One long key on a lab instrument starts and stops a run. It is a flexible film pad of 42.5×16 mm, and a press anywhere along it must register. Below it are two switches wired in parallel. We need the piece that carries the finger's push from film to switches.

Measured from the key's centre, the switch plungers stand at ±12 mm along its length. Their tips are 2.5 mm across, widening to 2.7 mm at 2 mm down, and lie 2.2 mm under the film at rest. Each switch needs 1 N and 0.3 mm. The piece works in an opening of 40.5×14 mm with R2.5 corners and has nothing else to hold it. Expect presses of 4 N. Quantity: 5,000 a year.

Film alone would sag between the two plungers and leave a dead middle, so a stiff plate bridges them. It is 39.9 x 13.4 mm, 0.3 mm clear of the opening all round, and 2 mm thick, which leaves 0.2 mm under the film.

In PC-ABS (2,400 MPa), 4 N midway between the plungers bends it by 4 x 24³ / (48 x 2,400 x 8.9) = 0.05 mm, little beside the 0.3 mm of travel.

Two sockets underneath, 3 mm in bore and 2 mm deep, drop over the plungers and keep the cap in place without a fastener. The film holds it down. It is moulded, with the parting line at the plate's underside.

One weakness: both plungers lie on the centre line, so a press on a long edge tips the cap until its sockets bind, and feels softer there.

The model, in build123d:

```python
"""Run key cap. Carries a press anywhere on the wide key to one or both of its switches."""

from build123d import *

KEY_R = 2.5
KEY_PITCH = 14
KEYS = [(i * KEY_PITCH, 23.5, 13, 14.5) for i in (-1, 0, 1)] + [(0, -55, 42.5, 16)]  # set, minus, plus, run
KEY_HOLES = [(x, y, w - 2, l - 2) for x, y, w, l in KEYS]
CAP_T, CAP_PLAY, SOCKET_D, SOCKET_BORE, SOCKET_H, SOCKET_X = 2, 0.3, 5.2, 3, 2, 12  # rigid cap under the run key

width, length = KEY_HOLES[-1][2:]
with BuildPart() as cap:
    with BuildSketch():
        RectangleRounded(width - 2 * CAP_PLAY, length - 2 * CAP_PLAY, KEY_R)
    extrude(amount=CAP_T)
    with BuildSketch():
        with GridLocations(2 * SOCKET_X, 0, 2, 1):
            Circle(SOCKET_D / 2)
            Circle(SOCKET_BORE / 2, mode=Mode.SUBTRACT)
    extrude(amount=-SOCKET_H)

result = cap.part
```
